- Carries the tyre of a driven, steered vehicle wheel and takes the torque of a reducer inside it. Distances are from the wheel's mid-plane.
- Tyre: a steel band, 200 mm bore, 90 mm wide, centred, pressed on from one side.
- Two taper roller bearings, 150 mm outside: each cup's inner end is at 8 mm, and each bearing ends at 33 mm. The cages stand 2 mm out toward the middle, inside 135 mm diameter.
- Two shaft seals, 150 mm outside and 12 mm wide, end at 45 mm.
- Reducer's carrier, on one side: a face of 80 mm diameter with a 40 mm pilot and six M8 screws on a 62 mm circle. A 14 mm shaft runs through the centre.
- Fork cheeks: inner faces at 50.5 mm.
- Loads: 8.5 kN radial, 230 Nm peak.
- Worn bearing cups must come out.
- 50 a year.

Everything here is round and concentric, so it is turned from a sawn slug of C45. The tyre's seat is cut and knurled in one chucking.

Each side has a single 149.94 mm bore for cup and seal, a press fit on the cup. A 142 mm shoulder stops the cup at 8 mm. Between the two sides stands a 6 mm web, whose faces at 3 mm leave the cages 3 mm of air. The torque is small for it: at the carrier's edge, 230,000 / (2π x 40² x 6) is 4 MPa in shear.

The outside is 200.1 mm, 0.1 mm over the band's bore, and knurled against slip. A 3 mm lip on one side stops the band and still clears the cheek by 2.5 mm. The wall between cup and band is 25 mm, so the press fits hardly disturb each other.

Three 12 mm holes on a 126 mm circle let a slanted punch reach the back of the cups. The six carrier screws pass 9 mm holes.

CAD program (FreeCAD, mm):

```python
"""Wheel hub."""

import math
import FreeCAD as App
import Part
from FreeCAD import Vector

WHEEL_W = 90
BAND_BORE = 200
HUB_D = BAND_BORE + 0.1
HUB_LIP = 3
BEARING_OD = 150
BEARING_Z = 8
HUB_WEB, HUB_SHOULDER, HUB_PILOT, HUB_PCD, KNOCK_OUT_PCD = 3, 142, 40, 62, 126  # the bearing's cage needs 5 of room from the cup's end to the web, and stands 2 into it


def ring_of(pcd, count, start=0):
    return [(pcd / 2 * math.cos(a), pcd / 2 * math.sin(a)) for a in (math.radians(start + 360 * k / count) for k in range(count))]


def turned(*half):
    """A solid of revolution about Z from its half section, as (radius, z)."""
    points = [Vector(r, 0, z) for r, z in half]
    face = Part.Face(Part.makePolygon(points + points[:1]))
    return face.revolve(Vector(0, 0, 0), Vector(0, 0, 1), 360)


BOTH = (-1, 1)
HUB_SPOTS = ring_of(HUB_PCD, 6)
LEAD_IN = 0.5
CUP_SEAT = BEARING_OD - 0.06  # P7
HUB_BORE = [(HUB_PILOT / 2, HUB_WEB - LEAD_IN), (HUB_PILOT / 2 + LEAD_IN, HUB_WEB), (HUB_SHOULDER / 2, HUB_WEB), (HUB_SHOULDER / 2, BEARING_Z), (CUP_SEAT / 2, BEARING_Z)]
HUB_FACE, HUB_LIP_FACE = WHEEL_W / 2, WHEEL_W / 2 + HUB_LIP
HUB_BORES = [[(r, s * z) for r, z in (*HUB_BORE, (CUP_SEAT / 2, face - 1), (CUP_SEAT / 2 + 1, face))] for s, face in zip(BOTH, (HUB_FACE, HUB_LIP_FACE))]
HUB_RIM = [(HUB_D / 2 - 1, -HUB_FACE), (HUB_D / 2, 2 - HUB_FACE), (HUB_D / 2, HUB_FACE), (BAND_BORE / 2 + 4, HUB_FACE), (BAND_BORE / 2 + 4, HUB_LIP_FACE)]  # a knurled seat, and a lip that the band stops on
HUB = [*HUB_BORES[0], *HUB_RIM, *HUB_BORES[1][::-1]]
HUB_HOLES = [Part.makeCylinder(d / 2, 2 * HUB_WEB + 2, Vector(x, y, -HUB_WEB - 1)) for d, ring in ((9, HUB_SPOTS), (12, ring_of(KNOCK_OUT_PCD, 3, 30))) for x, y in ring]  # the carrier's screws, and a punch's way to the cups

result = turned(*HUB).cut(HUB_HOLES)
Part.show(result)
```
